A satellite receiver of 45 g stands on a short mast that must fold through 90 degrees by hand and stay where it is put, outdoors, on a drone built 200 times a year. Design the mount at its base. It sits on a hull shoulder that slopes 18 degrees and has two M3 nuts 22 mm apart across the slope. The mast is a flat bar 6 mm thick, turning on an M3 × 20 screw with a lock nut; between it and the mount go two rubber washers, 10 mm across and 1 mm thick, each to be squeezed by 0.2 mm. The mast's two heels lie 8 mm from the pivot and need a surface to land on, one when upright, one when folded.

Friction must hold the mast, so the mount is a fork that squeezes it between the washers. I mill it from a block of 6061-T6: the fork's gap sets the friction, and milling holds it.

Mast and washers measure 6 + 2 = 8 mm free, and 0.2 mm of squeeze on each washer makes the gap 7.6 mm. The cheeks are 3.2 mm thick, 14 mm over both, which leaves enough of a 20 mm screw for the lock nut. They are 11 mm wide and rise 5 mm above the pivot, so they cover the whole washer.

The sole is 3 mm thick and the pivot stands 11 mm up. That leaves exactly the 8 mm that the heels need, and the sole's top serves as both stops. The sole is 18 × 30 mm, long enough to put the two screws outside the cheeks with room for their heads. The pivot hole is drilled through both cheeks in one go, at 3.1 mm, so they line up.

The part in CadQuery (millimetres):

```python
"""Mast foot."""

import cadquery as cq

M3_CLEAR = 3.4
MAST_PITCH = 22
FOOT_SIZE, CHEEK_SIZE, MAST_PIVOT_Z = (18, 30, 3), (11, 14, 16), 11
MAST_T = 6
FRICTION_T = 1
FRICTION_SQUEEZE = 0.2

FOOT_SCREWS = [(0, s * MAST_PITCH / 2) for s in (-1, 1)]


def foot_solids():
    """The sole, and the two cheeks that squeeze the mast between rubber washers."""
    cheek = (CHEEK_SIZE[1] - MAST_T) / 2 - FRICTION_T + FRICTION_SQUEEZE
    sole = (
        cq.Workplane("XY")
        .rect(*FOOT_SIZE[:2])
        .extrude(FOOT_SIZE[2])
        .edges("|Z")
        .fillet(4)
        .faces(">Z")
        .workplane()
        .pushPoints(FOOT_SCREWS)
        .hole(M3_CLEAR)
    )
    cheeks = (
        cq.Workplane("XY")
        .rarray(1, CHEEK_SIZE[1] - cheek, 1, 2)
        .rect(CHEEK_SIZE[0], cheek)
        .extrude(CHEEK_SIZE[2])
        .edges("|Z")
        .fillet(0.5)
    )
    return sole, cheeks


sole, cheeks = foot_solids()
mast_pivot = (
    cq.Workplane("XZ", origin=(0, 0, MAST_PIVOT_Z))
    .circle(3.1 / 2)
    .extrude(CHEEK_SIZE[1] / 2 + 1, both=True)
)

result = sole.union(cheeks).cut(mast_pivot)
```
